The front of the wrist's gear case needs closing round the turning tool flange. Positions are along the flange's axis from the wrist centre.

The wrist body's front face is at 78: a 119 mm circle with lugs round four M4 threads at ±44 across and ±46 up, and rounded lobes reaching 72 mm above and below the axis. The cap should end flush with it. In the body's 96 mm bore lies a crossed roller bearing, 80 × 96, whose outer ring ends at 77; nothing else holds it forward. The flange is 85 mm thick through to 84, then 100 mm. A 100 × 110 × 5 seal must run on the 100 mm part, which ends at 93. A zeroing gauge needs a 4 mm reamed hole in the front, 63 below the axis.

The tool may wrench at it with 51 N m. Weight at the wrist is dear. 2,000 a year, in spatter.

One ring can close the case, carry the seal and clamp the bearing. It runs from 77 to 92 and repeats the body's outline, slightly drafted for the die. Aluminium keeps the wrist light; A356 gravity die cast gives lugs and lobes without milling them, and only the working faces are cut.

At the back a spigot of 95.96 mm enters the body's bore and meets the bearing's outer ring at 77. The cap's own face stops at 78.2, so a 0.2 mm gap stays open and the screws press on the ring, not on the body. 51 N m over 92 mm pulls two M4 with about 280 N each, which is little.

In front, a 110 mm seat takes the seal flush. Behind it the bore steps to 103 and 91 mm, which clears the flange by 1.5 and 3 mm. About 4 mm of wall remains round the seal. The screw heads are sunk 4.5 mm, away from spatter.

The model, in CadQuery:

```python
"""Wrist cap."""

import math
import cadquery as cq


def polar(radius, angle, centre=(0, 0)):
    return centre[0] + radius * math.cos(math.radians(angle)), centre[1] + radius * math.sin(math.radians(angle))


def corners(length, width, centre=(0, 0)):
    return [(centre[0] + u * length / 2, centre[1] + v * width / 2) for u, v in ((1, -1), (1, 1), (-1, 1), (-1, -1))]


DRAFT = 2
LEAD_IN = 0.5
SLIP = 0.04  # clearance of a spigot, off the shaft
NIP = 0.2  # gap beside a ring that clamps a bearing
CLEAR = {4: 4.5}
T_BEARING_OUTSIDE = 96
SEAL_100_OUTSIDE = 110
EAR_OUTER = 59.5
WRIST_FACE = 78
WRIST_CAP_FACE = 92
WRIST_LUGS = corners(88, 92)
GEAR_CASE = [(44, -46, 8), (0, 0, EAR_OUTER), (44, 46, 8), (0, 62, 10), (-44, 46, 8), (0, 0, EAR_OUTER), (-44, -46, 8), (0, -62, 10)]


def tangent_points(circles):
    """For each circle of an outline: where the tangent arrives, the middle of its arc, and where the next one leaves."""
    normals = []
    for (x0, y0, r0), (x1, y1, r1) in zip(circles, circles[1:] + circles[:1]):
        normals.append(math.degrees(math.atan2(y1 - y0, x1 - x0) - math.acos((r0 - r1) / math.hypot(x1 - x0, y1 - y0))))
    arcs = []
    for (x, y, r), arrive, leave in zip(circles, normals[-1:] + normals, normals):
        turn = (leave - arrive) % 360
        arcs.append([polar(r, arrive + part * turn, (x, y)) for part in (0, 0.5, 1)])
    return arcs


def outline(circles, x, inset=0):
    """The wire of an outline of circles and tangents, at a level x."""
    arcs = tangent_points([(u, v, r - inset) for u, v, r in circles])
    wire = cq.Workplane("YZ", origin=(x, 0, 0)).moveTo(*arcs[0][0]).threePointArc(*arcs[0][1:])
    for start, middle, end in arcs[1:]:
        wire = wire.lineTo(*start).threePointArc(middle, end)
    return wire.close().val()


def pad(circles, start, end, widest):
    """An outline raised from start to end along x, drafted away from the level "widest"."""
    slope = math.tan(math.radians(DRAFT))
    return cq.Workplane(obj=cq.Solid.makeLoft([outline(circles, x, abs(x - widest) * slope) for x in (start, end)], True))


# Drafted body with the spigot that clamps the T bearing
spigot = (
    cq.Workplane("YZ", origin=(WRIST_FACE - 1, 0, 0))
    .circle((T_BEARING_OUTSIDE - SLIP) / 2)
    .extrude(1 + NIP)
)
cap = pad(GEAR_CASE, WRIST_FACE + NIP, WRIST_CAP_FACE, WRIST_FACE - 3).union(spigot)

# Seal seat
seal_seat = (
    cq.Workplane("XZ", origin=(WRIST_CAP_FACE, 0, 0))
    .polyline([
        (0.5, 0),
        (0.5, SEAL_100_OUTSIDE / 2 + LEAD_IN),
        (0, SEAL_100_OUTSIDE / 2 + LEAD_IN),
        (-LEAD_IN, SEAL_100_OUTSIDE / 2),
        (-5, SEAL_100_OUTSIDE / 2),
        (-5, 103 / 2),
        (-9, 103 / 2),
        (-9, 91 / 2),
        (-15, 91 / 2),
        (-15, 0),
    ])
    .close()
    .revolve(360, (0, 0), (1, 0))
)
cap = cap.cut(seal_seat)

# Screw holes
cap = (
    cap.copyWorkplane(cq.Workplane("YZ", origin=(WRIST_CAP_FACE, 0, 0)))
    .pushPoints(WRIST_LUGS)
    .cboreHole(CLEAR[4], 8, 4.5)
)

# T zero locating hole
locating_hole = (
    cq.Workplane("XZ", origin=(WRIST_CAP_FACE, 0, -63))
    .polyline([(0.5, 0), (0.5, 2), (-7, 2), (-7 - 2 * math.tan(math.radians(20)), 0)])
    .close()
    .revolve(360, (0, 0), (1, 0))
)
result = cap.cut(locating_hole)
```
